- Two of these, one above the other, join a tricycle's fork blades to its steering tube.
- Datum: the steering tube's centre line, with x toward the blades.
- Steering tube: steel, 20 mm outside, passes through.
- Blades: steel channels open toward the middle. Inside width 20 mm, inside corners 3.5 mm radius, webs' inner faces at x = ±47, flanges reaching in to x = ±35.
- A bronze thrust flange, 33 mm across, turns on the upper plate's top face.
- The pair has 23 mm of height along the tube.
- Load: a hard push on one pedal, with the front's weight, puts about 530 N along one blade.
- 40,000 a year, used outdoors.

Both plates can be the same flat stamping, in 6 mm S355, welded to tube and blades. Set apart on the tube, the two hold the blades square.

Each plate is 94 mm long, so it reaches from web to web. Its ends are 20 mm wide with 3.5 mm corners and bed in the channels, which locates the blades for welding. The middle swells to a 40 mm disc round a 20.3 mm hole, so the 33 mm thrust flange has full support. Radii of 20 mm blend disc and arms, and the swelling starts 8.5 mm clear of the flanges.

In the arm, 530 N at a lever of 30 mm gives 15.9 Nm. Two plates about 25 mm wide there offer 298 mm³, so the stress is about 53 MPa of 355.

The part in FreeCAD (millimetres):

```python
"""Crown plate."""

import FreeCAD as App
import Part
from FreeCAD import Vector

STEERER_BORE = 20.3
BLADE_X = 50
BLADE_T = 3
BLADE_W = 26
BLADE_EDGE = 6.5
CROWN_T = 6
CROWN_D = 40

length = 2 * (BLADE_X - BLADE_T)
width = BLADE_W - 2 * BLADE_T
plate = Part.makeBox(length, width, CROWN_T, Vector(-length / 2, -width / 2, 0))
corners = [e for e in plate.Edges if e.BoundBox.ZLength > CROWN_T / 2]
plate = plate.makeFillet(BLADE_EDGE - BLADE_T, corners)
crown = Part.makeCylinder(CROWN_D / 2, CROWN_T)

body = plate.fuse(crown).removeSplitter()
# vertical edges where the crown meets the plate
necks = [
    e
    for e in body.Edges
    if e.BoundBox.ZLength > CROWN_T / 2 and abs(e.BoundBox.Center.x) < CROWN_D / 2
]
body = body.makeFillet(CROWN_D / 2, necks)

result = body.cut(Part.makeCylinder(STEERER_BORE / 2, CROWN_T))
Part.show(result)
```
